- Guides and seals the piston rod at the floor of a small air cylinder.
- Seat: a 14 mm bore, 7 mm deep, opening into the cylinder floor. The guide must stay put without screws.
- Rod: ground stainless steel, 7.96 mm across, with a 25.5 mm stroke.
- Seal: O-ring 8 × 1.5 mm, to be held in this piece.
- The piston's 12 mm shoulder lands on the guide's upper face when the clamp closes without a sheet, with up to 200 N.
- Air at 6 bar above, none below. Greased once, for life.
- 1,200 a year.

A steel rod sliding on little grease wants a bearing metal, so I turn the guide from phosphor bronze. Outside, bore and groove are cut in one holding, which keeps them concentric.

It fills the seat's 7 mm, so its top is level with the cylinder floor and serves as the piston's stop. The landing face runs from 9 to 12 mm across, and 200 N on 49 mm² is 4 MPa.

The outside is 14.05 mm, a 0.05 mm press fit. Pressing in closes the bore by about 0.035 mm, so I bore it to 8.035 mm and expect 8.00, which leaves 0.04 mm round the rod's diameter.

The seal's groove is cut 10.5 mm across and 2 mm wide. Pressing in closes it by about as much as the bore, so it squeezes the 1.5 mm cord by 0.25 mm, or 17%. Bronze remains on both sides of it to guide the rod. Chamfers of 0.5 mm lead the guide into its seat and the rod into the bore.

CAD program (CadQuery, mm):

```python
"""Rod guide. z points up into the cylinder, whose floor is z = 76."""

import cadquery as cq

FLOOR = 76
GUIDE_D = 14
GUIDE_Z = 69
BUSH_TIGHT = 0.05
BUSH_SPARE = 0.035  # a bush's bore closes by this when it is pressed in
ROD_D = 8
GUIDE_LEAD = 0.5
ROD_SEAL_Z = 72.3
ROD_SEAL_D = 10.5
ROD_SEAL_W = 2


def turned(profile):
    """A solid of revolution about z through (radius, z) corners."""
    return cq.Workplane("XZ").polyline(profile).close().revolve(360, (0, 0), (0, 1))


r, bore, a, b = (GUIDE_D + BUSH_TIGHT) / 2, (ROD_D + BUSH_SPARE) / 2, ROD_SEAL_Z - ROD_SEAL_W / 2, ROD_SEAL_Z + ROD_SEAL_W / 2
guide = turned([(bore, GUIDE_Z), (r - GUIDE_LEAD, GUIDE_Z), (r, GUIDE_Z + GUIDE_LEAD), (r, FLOOR), (bore + GUIDE_LEAD, FLOOR), (bore, FLOOR - GUIDE_LEAD), (bore, b),
                (ROD_SEAL_D / 2, b), (ROD_SEAL_D / 2, a), (bore, a)])

result = guide
```
